A roll of stretch film, 500 mm high and up to 20 kg, turns about an upright fixed axle on a lift carriage. The axle stands on a steel disc with an 11 mm hole. Measured up from that disc, a hub with an 18.5 bore turns between 3 and 103, a spring with a clamp collar of 18 bore sits above it up to 158, and a centring cone of 12.3 bore, 45 high, turns freely from 388 and must not lift off. The roll's weight rests on the hub, not on the axle. Braking and film pull give up to 100 N sideways, 269 up. Indoors; 300 a year.

Hub and collar already ask for 18 mm, so the question is whether that is enough. At the foot, where the fixing thread hollows it, 100 x 269/518 = 52 MPa, which it is. Free-cutting steel bar therefore needs little turning: the 18 diameter runs unbroken up to 388, so hub, spring and collar all slide on from above.

There it steps down to 12. The shoulder carries the cone, and the thinner end is 45.3 long, 0.3 more than the cone. A washer under an M6 end screw then tightens on the axle and leaves the cone free to turn.

The foot has an M10 thread 20 deep, so one screw from below clamps axle, disc and carriage together. Edges at both ends are broken to help the parts on.

The model, in CadQuery:

```python
"""Spindle."""

import math
import cadquery as cq

BASE_Z = 28
BASE_T = 6
BASE_TOP = BASE_Z + BASE_T
CONE_Z, CONE_H = 425, 45
DRAG_T = 3
PITCH = {3: 0.5, 4: 0.7, 5: 0.8, 6: 1, 8: 1.25, 10: 1.5, 12: 1.75}


def tan(degrees):
    return math.tan(math.radians(degrees))


def turned(*profile):
    """A solid of revolution about z, from (diameter, z) corners."""
    return (
        cq.Workplane("XZ")
        .polyline([(d / 2, z) for d, z in profile])
        .close()
        .revolve(360, (0, 0, 0), (0, 1, 0))
    )


def tapped(d, depth):
    """Blind thread that runs down from z = 0: thread, drilled run-out and drill point."""
    core, floor = d - PITCH[d], -depth - 3 * PITCH[d]
    return turned((0, 1), (0, floor - core / 2 / tan(59)), (core, floor), (core, -depth), (d, -depth), (d, 1))


SPINDLE_Z = BASE_TOP + DRAG_T
SPINDLE_L = CONE_Z + CONE_H + 0.3 - SPINDLE_Z

result = (
    turned(
        (0, 0),
        (17, 0),
        (18, 0.5),
        (18, CONE_Z - SPINDLE_Z),
        (12, CONE_Z - SPINDLE_Z),
        (12, SPINDLE_L - 0.5),
        (11, SPINDLE_L),
        (0, SPINDLE_L),
    )
    .cut(tapped(10, 20).rotate((0, 0, 0), (1, 0, 0), 180))
    .cut(tapped(6, 14).translate((0, 0, SPINDLE_L)))
)
```
